Inside a robot's roll joint, loose motor leads run through a hollow gear input that spins at up to 2,750 rpm. Design the still tube that keeps them apart. All distances run forward from the machined seat in the rear of the joint's cover, on the roll axis, in mm.

- The seat is 70 across and lies 2 below the cast face round it. A 44 bore and three M4 threads on a 57 circle go through the cover's wall there, which is 6 thick.
- The spinning bore is 46 across, from 60 to 133. Beyond it the output flange, also with a 46 bore, turns only with the forearm.
- A still insulating tube, 29.9 outside, lies on the axis. Four leads of 5 must lie round it with some slack, and slide when the joint turns ±180°.
- That inner tube's flange, 68 across, is held against the back by the same three screws.

The only load is the leads' light push. It is greasy in there. We need 600 a year.

Every millimetre of diameter counts here, because the tube stands between a 46 mm spinning bore and leads that want slack. I make it 43.9 mm outside and 42 mm inside. That leaves 1.05 mm to the spinning bore and a 6.05 mm gap for the 5 mm leads.

The wall is then only 0.95 mm, which is enough for a tube that carries nothing but the leads' push. Aluminium bar can be turned to that wall, with the collar in one piece, if it is bored first and the outside is then finished on a plug that fills the bore. Without the plug so thin a wall springs and chatters.

The tube reaches 132 mm forward and ends 1 mm before the spinning bore does, so the leads pass almost straight from it into the slow output. Both inner edges are rounded, 1.2 mm at the back and 0.5 mm at the tip, because the leads slide over them.

At the back a 68 mm collar, 2 mm thick, is clamped between cover and liner flange. Its three holes are drilled in a jig.

CAD program (build123d, mm):

```python
"""J4 guide tube. z = 0 is the cover's seat, and forward is -z."""

import math
from typing import NamedTuple
from build123d import *

UP = Location()
LEFT = Rot(90, 0, 0)
PITCH = {2.5: 0.45, 3: 0.5, 4: 0.7, 5: 0.8, 6: 1, 8: 1.25, 10: 1.5, 12: 1.75}
TAP_DRILL = {2.5: 2.05, 3: 2.5, 4: 3.3, 5: 4.2, 6: 5, 8: 6.8, 10: 8.5, 12: 10.2}
CLEAR = {3: 3.4, 4: 4.5, 5: 5.5, 6: 6.6, 8: 9, 10: 11, 12: 13.5}


class Flat(NamedTuple):
    """A milled face; with corner radius r it is a closed patch, else it is open all round."""

    at: Location
    length: float
    width: float
    r: float = 0
    over: float = 9  # how high the cast metal may stand above it


class Seat(NamedTuple):
    """A round recess or bore. cored: the hole that is there before; lead: the chamfer of a fit."""

    at: Location
    d: float
    depth: float
    cored: float = 0
    lead: float = 0
    over: float = 0


class Holes(NamedTuple):
    spots: list
    d: float
    depth: float
    kind: str = "through"  # or blind, tapped, tapped through, reamed
    sink: float = 0  # counterbore or spot face, whose floor is at the spot
    over: float = 0


def ring(at, pcd, count, start=0):
    return [at * Rot(0, 0, start + k * 360 / count) * Pos(pcd / 2, 0, 0) for k in range(count)]


def lifted(places, by):
    return [place * Pos(0, 0, by) for place in places]


def drill_size(holes):
    if holes.kind == "reamed":
        return round(holes.d - 0.2, 1) if holes.d < 13 else round(holes.d) - 0.5
    return TAP_DRILL[holes.d] if "tapped" in holes.kind else holes.d


def drill_depth(holes):
    return holes.depth + {"tapped": 3 * PITCH.get(holes.d, 0), "reamed": 2}.get(holes.kind, 0)


def machine(*features):
    """Cuts the features from the part being built."""
    for f in features:
        if isinstance(f, Flat):
            x, y = f.length / 2, f.width / 2
            extrude(Face(outline(f.at, (-x, -y, f.r), (x, -y, f.r), (x, y, f.r), (-x, y, f.r))), f.over, dir=Plane(f.at).z_dir, mode=Mode.SUBTRACT)
        elif isinstance(f, Seat):
            mouth = [(f.d, -f.lead), (f.d + 2 * f.lead, 0), (0, 0)] if f.lead else [(f.d, f.over), (0, f.over)]
            spin(f.at, (0, -f.depth), (f.d, -f.depth), *mouth, mode=Mode.SUBTRACT)
        else:
            point = [(0, -f.depth), (f.d, -f.depth)]
            if f.kind in ("tapped", "reamed"):
                core = drill_size(f)
                point = [(0, -drill_depth(f)), (core, -drill_depth(f)), (core, -f.depth), (f.d, -f.depth)]
            mouth = [(f.d, 0), (f.sink, 0), (f.sink, f.over), (0, f.over)] if f.sink else [(f.d, f.over), (0, f.over)]
            cutter = Solid.revolve(half_section(UP, *point, *mouth), 360, Axis.Z)
            add([spot * cutter for spot in f.spots], mode=Mode.SUBTRACT)


def outline(at, *corners):
    """A closed wire in the plane at, through corners (u, v) or (u, v, radius); a negative radius is a chamfer."""
    points, bends = [Vector(c[0], c[1]) for c in corners], []
    for k, corner in enumerate(corners):
        p, r = points[k], corner[2] if len(corner) > 2 else 0
        a, b = (points[k - 1] - p).normalized(), (points[(k + 1) % len(points)] - p).normalized()
        half = math.radians(a.get_angle(b)) / 2
        if r > 0:
            bends.append((p + a * (r / math.tan(half)), p + (a + b).normalized() * (r / math.sin(half) - r), p + b * (r / math.tan(half))))
        else:
            bends.append((p - a * r, p - b * r) if r else (p,))
    edges = []
    for bend, following in zip(bends, bends[1:] + bends[:1]):
        edges += [(Edge.make_line if len(bend) == 2 else Edge.make_three_point_arc)(*bend)] if len(bend) > 1 else []
        edges += [Edge.make_line(bend[-1], following[0])] if (bend[-1] - following[0]).length > 1e-6 else []
    return at * Wire(edges)


def half_section(at, *corners):
    """For a revolve about z of at: corners (diameter, z) or (diameter, z, radius)."""
    return Face(outline(at * LEFT, *[(c[0] / 2, *c[1:]) for c in corners]))


def spin(at, *corners, mode=Mode.ADD):
    revolve(half_section(at, *corners), Axis(at.position, Plane(at).z_dir), mode=mode)


J4_TUBE_D, J4_TUBE_BORE, J4_TUBE_LENGTH, J4_TUBE_FLANGE, J4_TUBE_COLLAR, J4_TUBE_PCD = 44, 42, 132, 68, 2, 57
J4_TUBE_SPOTS = ring(UP, J4_TUBE_PCD, 3, 60)
J4_TUBE = (  # keeps the motor leads off the spinning gear input
    (J4_TUBE_BORE, -J4_TUBE_LENGTH, 0.5), (J4_TUBE_D - 0.1, -J4_TUBE_LENGTH, -0.2), (J4_TUBE_D - 0.1, 0), (J4_TUBE_FLANGE, 0), (J4_TUBE_FLANGE, J4_TUBE_COLLAR, -0.2), (J4_TUBE_BORE, J4_TUBE_COLLAR, 1.2),
)
J4_TUBE_CUTS = [Holes(lifted(J4_TUBE_SPOTS, J4_TUBE_COLLAR), CLEAR[4], J4_TUBE_COLLAR)]
section = J4_TUBE
cuts = J4_TUBE_CUTS

with BuildPart() as part:
    spin(UP, *section)
    machine(*cuts)

result = part.part
```
